Each ear of a cardboard corgi swings a quarter turn, tip outward, directly on a small servo, and two are made a year. The servo's axis is the datum. A pad 40 mm long and 16 mm wide with round ends, holding the servo's horn, is glued to the ear's back, centred on the axis and level at rest. It must be placed by hand without a jig. From the front, the resting ear should hide the servo, whose tabs reach 20 mm below the axis and 19 mm outward. The other ear's axis is 176 mm away, and the robot's limits allow 72 mm outward and 104 mm upward from the axis in any position. The drive is good for 0.06 N·m. Children touch the ears, and no screw should show.

A corgi's ear is a triangle, so I take a right-angled one with its 112 mm long side level at rest and a height of 56 mm. The axis sits 23 mm above the long side, which covers the lowest tab by 3 mm.

That position also nearly balances the ear. Its centre is 56 / 3 = 18.7 mm above the long side, only 4.3 mm from the axis. At about 4.5 g the servo sees 0.19 mN·m. The farthest corner sweeps at 59 mm, inside the room on every side.

Laser-cut 2 mm card is painted in front and left bare behind. A scored outline of the pad, 0.3 mm deep, shows where to glue it and at what angle. There is no hole, so the front stays plain. The corners have a 1 mm radius for small hands.

CAD program (FreeCAD, mm):

```python
"""Ear."""

import FreeCAD as App
import Part
from FreeCAD import Vector

BOARD = 2  # painted card of the figure and its frames
TIP_R = 1  # blunts the corners that a hand meets
SCORE, SCORE_DEPTH = 0.15, 0.3  # line engraved in a bare back, on which the next piece is laid
EAR_HEIGHT, EAR_PIVOT = 56, 23
PAD_LENGTH, PAD_WIDTH = 40, 16


def mirrored(half):
    """An outline that is symmetric about x = 0, from its right half."""
    return [*half, *[(-x, y) for x, y in reversed(half) if x]]


def slot(length, width, height):
    """A round-ended bar along x, centred on the origin and standing on z = 0."""
    r = width / 2
    x = length / 2 - r
    edges = [
        Part.LineSegment(Vector(-x, -r, 0), Vector(x, -r, 0)).toShape(),
        Part.Arc(Vector(x, -r, 0), Vector(x + r, 0, 0), Vector(x, r, 0)).toShape(),
        Part.LineSegment(Vector(x, r, 0), Vector(-x, r, 0)).toShape(),
        Part.Arc(Vector(-x, r, 0), Vector(-x - r, 0, 0), Vector(-x, -r, 0)).toShape(),
    ]
    return Part.Face(Part.Wire(edges)).extrude(Vector(0, 0, height))


def pad_mark(turn):
    """The scored line that places and clocks a horn pad on its limb."""
    mark = slot(PAD_LENGTH + 2 * SCORE, PAD_WIDTH + 2 * SCORE, SCORE_DEPTH)
    mark = mark.cut(slot(PAD_LENGTH, PAD_WIDTH, SCORE_DEPTH))
    return mark.rotated(Vector(0, 0, 0), Vector(0, 0, 1), turn)


outline = [Vector(x, y, 0) for x, y in mirrored([(EAR_HEIGHT, -EAR_PIVOT), (0, EAR_HEIGHT - EAR_PIVOT)])]
ear = Part.Face(Part.makePolygon(outline + outline[:1])).extrude(Vector(0, 0, BOARD))
corners = [e for e in ear.Edges if abs(e.CenterOfMass.z - BOARD / 2) < 1e-6]
ear = ear.makeFillet(TIP_R, corners)
ear = ear.cut(pad_mark(0))

result = ear
Part.show(result)
```
